- Carries the operator's controls behind a window in the front rim of a glass drilling machine.
- Datum: the window's centre; x right, y up.
- Rim: 2 mm sheet, window 280 x 66. Four M4 studs point inward at x ±110, y ±42. Flat height behind the rim: 125.
- Four M6 cap screws hold the rim's lower flange, at x -123, -74, 15 and 110, 40 behind the plate's face. They are driven from above with the controls in place; the USB sockets reach only 24 back.
- Controls: one emergency stop with a 40 mm head, four push buttons with 29.5 mm bezels, all for 22.3 mm holes. Their contact blocks are 30 x 40.
- Two snap-in USB sockets: opening 17 x 9, bezel 20 x 12, for 2 mm sheet.
- The stop must be easy to hit alone, with a gloved hand.
- Dusty air; the front is wiped daily.
- Quantity: 60 a year.

A separate flat plate lets the controls be wired at the bench, and a different button layout changes only this piece, as long as its contact blocks leave the driver a way to the rim's screws. It is 2 mm DC01, the thickness the USB sockets snap into, laser-cut and powder-coated. There are no folds.

At 300 x 102 it overlaps the window by 10 at the ends and 18 above and below. That covers the studs and still fits the 125 behind the rim.

The stop sits at the far left, x -98. It is 12 mm from the line between two studs, so they take most of a hard push. An emergency stop needs a yellow background, and the plate is coated navy. The designer who chooses the stop is asked to add a yellow disc to its bought parts, 60 mm across and 1 thick with a 22.3 hole, to be clamped under the collar. The plate leaves room for it: it clears the first button's bezel by 2 mm and the window's edge by 3. The stop's parts don't include the disc yet, and it must be in place before the machine is used. The first button is 47 away, which leaves 12 mm between head and bezel. The others follow at 44 mm, so the contact blocks have 14 mm between them for wires.

The USB openings are stacked at x 120, 24 apart, at the end farthest from the stop. Stud holes are 4.5 mm.

CAD program (CadQuery, mm):

```python
"""Button plate."""

import cadquery as cq

CLEARANCE = {3: 3.4, 4: 4.5, 5: 5.5, 6: 6.6, 8: 9}

SHEET = 2  # panels, rims and covers; the inner bend radius is the same
BUTTON_WINDOW, BUTTON_HOLE = (280, 66), 22.3
STOP_X, BUTTON_X, USB_AT = -98, [-51 + 44 * k for k in range(4)], [(120, y) for y in (-12, 12)]  # the first button leaves room for a yellow disc, 60 across, under the stop's collar
BUTTON_STUDS = [(x, y) for x in (-110, 110) for y in (-42, 42)]


def make_button_plate():
    return (
        cq.Workplane("XY")
        .rect(BUTTON_WINDOW[0] + 20, BUTTON_WINDOW[1] + 36)
        .extrude(-SHEET)
        .edges("|Z")
        .fillet(4)
        .faces(">Z")
        .workplane(origin=(0, 0, 0))
        .pushPoints([(x, 0) for x in [STOP_X, *BUTTON_X]])
        .hole(BUTTON_HOLE)
        .pushPoints(BUTTON_STUDS)
        .hole(CLEARANCE[4])
        .pushPoints(USB_AT)
        .rect(17, 9)
        .cutThruAll()
    )


result = make_button_plate()
```
